- One of four radial plungers in a 380 bar oil pump; 12,000 a year.
- Datum: the pump shaft's axis; distances count outward.
- Drive: the outer ring of a needle bearing on an eccentric. Its surface moves between 8 and 11 mm, at 15,000 rpm, and up to 20,000 rpm without load. The plunger must stay on it.
- Guide: a 6 mm bore, from 11.5 mm outward. The plunger is its only seal.
- Inlet: a slot in the bore's wall ends at 19.9 mm. It must be open for 1.4 mm of the stroke and covered for the other 1.6 mm.
- A plug closes the bore at 23.7 mm. From it a 2.6 mm pin reaches in to 13.2 mm.
- Return spring: round that pin, 4.1 mm outside. It needs 11.2 mm of length at the outer end of the stroke, where it pushes with 12.5 N.
- Load: 38 × 28.3 = 1,070 N, in clean hydraulic oil.

This piece is both piston and inlet valve, so its length sets the timing. At 10.5 mm, its outer rim moves from 18.5 to 21.5 mm. It uncovers the inlet by 1.4 mm, then delivers over 1.6 mm. The rim is left sharp, so that the cut-off is clean.

A pocket, 4.4 mm wide and 9 mm deep, does two jobs:

- **Room:** at the outer end only 2.2 mm remains between rim and plug, so the spring must stand inside. The 1.5 mm floor then still clears the plug's pin by 0.7 mm.
- **Mass:** it cuts the plunger from 2.3 to 1.2 g. At 20,000 rpm that needs 0.0012 × 0.0015 × 2,094² = 8 N to follow the eccentric. A solid one would need 15 N, more than the spring's 12.5 N.

There is no seal ring, so the fit in the bore holds the pressure. I turn the plunger from 100Cr6, harden it through, and grind it centreless and on its foot, which runs on the bearing.

CAD program (build123d, mm):

```python
"""Plunger. The sharp rim of its open end covers the inlet.
z counts outward from its foot, which runs 8 to 11 mm from the pump shaft's axis."""

import math
from build123d import *

NZ = (0, 0, -1)
PLUNGER_D, PLUNGER_L, PLUNGER_POCKET = 6, 10.5, (4.4, 9)
PLUNGER_R = PLUNGER_D / 2 - 0.01
PLUNGER_PROFILE = [(PLUNGER_R - 0.4, 0), (PLUNGER_R, 0.4), (PLUNGER_R, PLUNGER_L)]


def outline(corners, plane=Plane.XY):
    """The face within corners (u, v) or (u, v, radius)."""
    points, ends, arcs = [Vector(c[0], c[1]) for c in corners], [], []
    for k, (corner, p) in enumerate(zip(corners, points)):
        radius = corner[2] if len(corner) > 2 else 0
        back, on = (points[k - 1] - p).normalized(), (points[(k + 1) % len(points)] - p).normalized()
        half = math.acos(max(-1, min(1, back.dot(on)))) / 2
        ends.append((p + back * (radius / math.tan(half)), p + on * (radius / math.tan(half))))
        arcs.append([Edge.make_three_point_arc(ends[k][0], p + (back + on).normalized() * (radius / math.sin(half) - radius), ends[k][1])] if radius else [])
    edges = [e for k in range(len(points)) for e in (*arcs[k], Edge.make_line(ends[k][1], ends[(k + 1) % len(points)][0]))]
    face = Face(Wire(edges))
    return plane * (face if face.normal_at().Z > 0 else -face)


def turn_z(profile, mode=Mode.ADD):
    """Revolves a half section (r, z) about z."""
    revolve(outline(profile, Plane.XZ), Axis.Z, mode=mode)


def to_axis(profile, bore_d=0):
    """The half section between a turned profile and the axis, or a plain bore."""
    return [(bore_d / 2, profile[0][1]), *profile, (bore_d / 2, profile[-1][1])]


def boss(at, along, d, length, draft=0, mode=Mode.ADD):
    """A round boss from a point; with draft it narrows on its way."""
    plane = Plane(Vector(at), z_dir=along)
    tip = d / 2 - length * math.tan(math.radians(draft))
    add(Solid.make_cone(d / 2, tip, length, plane) if draft else Solid.make_cylinder(d / 2, length, plane), mode=mode)


def bore(at, along, d, depth, draft=0):
    """A hole with a flat floor."""
    boss(at, along, d, depth, draft, Mode.SUBTRACT)


with BuildPart() as plunger:
    turn_z(to_axis(PLUNGER_PROFILE))
    bore((0, 0, PLUNGER_L), NZ, *PLUNGER_POCKET)

result = plunger.part
```
